- Holds the cutting plate on the mouth of a hand-cranked meat grinder; undone by wet hands at every wash.
- Datum: the plate's front face at z 0; z runs back along the barrel.
- Plate: 53 mm across, holes out to radius 22.1 mm. It may sit from z 0 (4 mm thick, unworn) to z +1.5 (3 mm thick, after 0.5 mm of wear), and must still be pressed.
- Mouth: plain pilot 56.8 mm, z 1.5 to 2.5; then a right-hand trapezoidal thread, 60 mm across, 4 mm pitch, 1.5 mm deep, crests 1 mm wide, 30° flanks, from z 4 to 13.
- Meat pushes the plate forward with 1000 N.
- The axis is 82 mm above the table, and a 40 mm dish stands below.
- Meat juice and hot water. 50,000 a year.

Wet fingers need something to push on, so the rim has ten lobes, 73 mm across with hollows 3.7 mm deep. That leaves 45 mm over the table for the dish.

The nut is die cast in A380, with lobes drafted along the axis. The shoulder and thread are turned in one chucking, which keeps them square to each other. The alloy has too much copper for food contact and must be changed before sale.

The 49 mm opening clears the plate's holes and leaves a flat shoulder on its rim. Behind the shoulder a 3.5 mm relief lets the threading tool run out.

The thread has 0.5 mm of play on the diameter, so cast flanks and a little dirt do not bind it. About 1.7 turns engage, with 1.25 mm of overlap: 1000 N on 390 mm² is 2.6 MPa. A 1.6 mm chamfer at the back leads it on.

The part in CadQuery (millimetres):

```python
"""Ring nut. Its flat shoulder presses the plate; behind it lie a relief and the thread."""

from math import acos, atan2, cos, pi, radians, sin, tan
import cadquery as cq

BLEND = 0.8
THREAD_D, THREAD_PITCH, THREAD_DEPTH = 60, 4, 1.5  # coarse trapezoid thread for the ring nut, cast on the mouth
THREAD_CREST, THREAD_FLANK, THREAD_PLAY = 1, 30, 0.5  # play on the diameter
PILOT_L = 1
THREAD_END = 13
RING_D, RING_FRONT, RING_BACK, RING_OPENING = 73, -3.5, 13, 49
RING_FACE = [(26, RING_FRONT), (31, -1.3), (37, 4)]  # (r, z) along its crown
LOBES = 10
SCALLOP_R = 11
SCALLOP_DEPTH = 3.7
RELIEF_D, RELIEF_W, RING_LEAD = 60.8, 3.5, 1.6
FLANK = tan(radians(THREAD_FLANK))
RING_BORE = THREAD_D - 2 * THREAD_DEPTH + THREAD_PLAY


def thread_groove(root_r, width, depth, start):
    """Turns of a right-hand groove about Z, so wide at its root; it opens outward, or inward if the depth is negative."""
    mouth = width / 2 + abs(depth) * FLANK
    helix = cq.Wire.makeHelix(THREAD_PITCH, THREAD_PITCH, root_r, center=cq.Vector(0, 0, start))
    turn = (
        cq.Workplane("XZ", origin=(root_r, 0, start))
        .polyline([(0, -width / 2), (depth, -mouth), (depth, mouth), (0, width / 2)])
        .close()
        .sweep(cq.Workplane(obj=helix), isFrenet=True)
    )
    return [turn.translate((0, 0, k * THREAD_PITCH)) for k in range(THREAD_END // THREAD_PITCH + 1)]


def lobes(z):
    """The scalloped outline at height z, with 1 degree of draft towards the front."""
    inset = (RING_BACK - z) * tan(radians(1))
    crest, scallop, corner = RING_D / 2 - inset, SCALLOP_R + inset, 2.5 - inset
    centre = RING_D / 2 - SCALLOP_DEPTH + SCALLOP_R

    # centre of the corner's rounding, seen from the axis (a) and from the scallop's centre (b)
    reach = crest - corner
    a = acos((reach**2 + centre**2 - (scallop + corner) ** 2) / (2 * reach * centre))
    x, y = reach * cos(a), reach * sin(a)
    b = atan2(y, centre - x)
    side = [
        (centre - scallop * cos(b), scallop * sin(b)),
        (x + corner * cos((a - b) / 2), y + corner * sin((a - b) / 2)),
        (crest * cos(a), crest * sin(a)),
    ]
    lobe = [
        *[(px, -py) for px, py in reversed(side)],
        (centre - scallop, 0),
        *side,
        (crest * cos(pi / LOBES), crest * sin(pi / LOBES)),
    ]

    points = []
    for k in range(LOBES):
        t = (2 * k + 1) * pi / LOBES
        points += [(px * cos(t) - py * sin(t), px * sin(t) + py * cos(t)) for px, py in lobe]
    outline = cq.Workplane("XY", origin=(0, 0, z)).moveTo(*points[0])
    for middle, end in zip(points[1::2], points[2::2] + points[:1]):
        outline = outline.threePointArc(middle, end)
    return outline.close().val()


def ring_outside():
    crown = (
        cq.Workplane("XZ")
        .moveTo(*RING_FACE[0])
        .threePointArc(*RING_FACE[1:])
        .lineTo(RING_FACE[-1][0], RING_BACK)
        .lineTo(0, RING_BACK)
        .lineTo(0, RING_FRONT)
        .close()
        .revolve(360, (0, 0), (0, 1))
    )
    body = cq.Workplane(obj=cq.Solid.makeLoft([lobes(RING_BACK), lobes(RING_FRONT)], True)).intersect(crown)
    return (
        body.edges()
        .filter(lambda e: e.BoundingBox().zmin > RING_FRONT + 1 and e.Center().z < RING_FACE[-1][1])
        .fillet(1.2)
        .edges(">Z")
        .fillet(BLEND)
    )


RING_MOUTH = [(0, RING_FRONT), (RING_OPENING / 2 + 1.2, RING_FRONT), (RING_OPENING / 2 + 0.4, RING_FRONT + 0.8), (RING_OPENING / 2, 0)]
RING_GROOVE_Z = (THREAD_PITCH - THREAD_PLAY * FLANK) / 2  # pulled up, its thread bears on the rear flanks of the body's

bore, relief_end, start = RING_BORE / 2, PILOT_L + RELIEF_W, PILOT_L + RELIEF_W / 2
inside = (
    cq.Workplane("XZ")
    .polyline([*RING_MOUTH, (bore, 0), (bore, PILOT_L), (RELIEF_D / 2, PILOT_L), (RELIEF_D / 2, relief_end), (bore, relief_end),
               (bore, RING_BACK - RING_LEAD), (bore + RING_LEAD, RING_BACK), (0, RING_BACK)])
    .close()
    .revolve(360, (0, 0), (0, 1))
)
ring = ring_outside().cut(inside)
for turn in thread_groove((THREAD_D + THREAD_PLAY) / 2, THREAD_CREST, -THREAD_DEPTH - 0.3, start):
    ring = ring.cut(turn.rotate((0, 0, 0), (0, 0, 1), 360 * (start - RING_GROOVE_Z) / THREAD_PITCH))

result = ring
```
